Please design the plate that closes the rear of the carrier's hull. We need 40 a year.

Heights are from the ground, sideways positions from the centre plane, right positive. The hull sides' inner faces are at ±342. The floor's underside is at 250 and its top at 255. The stern deck's underside is at 634.

Three bought units mount from outside, each sealed against the plate:
- charging inlet at (-180, 520) and service plug at (200, 380): body 80 x 120 with 20 mm corners, four M6 screws on 104 x 144
- main switch at (200, 520): body 46 across, two M6 screws 80 apart, level

Posts and a cross rib inside take the 38 kN recovery pull to the hull's sides; the plate only ties them together. Nobody can reach behind it once the controls above it are in. Water that gets into the hull must be let out here, on both sides.

The plate has to close the hull, hold three sealed units and let water out. I make it of flat S355, which welds to the hull round it, and laser-cut it to 684 x 384 mm.

It is 8 mm thick because the M6 screws must bite in the plate itself, as no nut can be held behind it. That gives them 6 to 8 mm of thread, and the gaskets a stiff face.

The two unit openings are 82 x 122 mm with 20 mm corners, which leaves 1 mm round each body. The switch gets a 47 mm hole. Ten M6 holes follow the units' screw patterns.

Two 20 mm holes for screw plugs sit 280 mm either side of the centre, at a height of 267 mm. Their lower edge is then 2 mm above the floor, so little water stays behind.

The part in CadQuery (millimetres):

```python
"""Stern plate."""

import cadquery as cq

SIDES = (-1, 1)
HULL_U = 350
SIDE_T = 8
INNER_U = HULL_U - SIDE_T
BELLY_Z = 250
RIM_Z = 634
LOW_DUCT = (200, 380)
DRAIN_Y, DRAIN_Z = 280, 267
INLET_AT, PORT, PORT_SCREWS = (-180, 520), (80, 120), (104, 144)  # CCS2 (IEC 62196-3); the service plug sits in a like opening
STERN_PORTS = (INLET_AT, LOW_DUCT)
SWITCH_AT = (200, 520)
SWITCH_D = 46
SWITCH_SCREWS = 80


def corners(length, width):
    return [(x * length / 2, y * width / 2) for x in SIDES for y in SIDES]


def port_screws():
    return [(y + dy, z + dz) for y, z in STERN_PORTS for dy, dz in corners(*PORT_SCREWS)]


def switch_screws():
    return [(SWITCH_AT[0] + side * SWITCH_SCREWS / 2, SWITCH_AT[1]) for side in SIDES]


ports = (
    cq.Workplane("XY")
    .pushPoints(STERN_PORTS)
    .rect(PORT[0] + 2, PORT[1] + 2)
    .extrude(SIDE_T)
    .edges("|Z")
    .fillet(20)
)

plate = (
    cq.Workplane("XY", origin=(0, BELLY_Z, 0))
    .box(2 * INNER_U, RIM_Z - BELLY_Z, SIDE_T, centered=(True, False, False))
    .cut(ports)
    .faces(">Z")
    .workplane(origin=(0, 0, 0))
    .pushPoints([SWITCH_AT])
    .hole(SWITCH_D + 1)
    .pushPoints(port_screws() + switch_screws())
    .hole(6)
    .pushPoints([(y * DRAIN_Y, DRAIN_Z) for y in SIDES])
    .hole(20)
)

result = plate
```
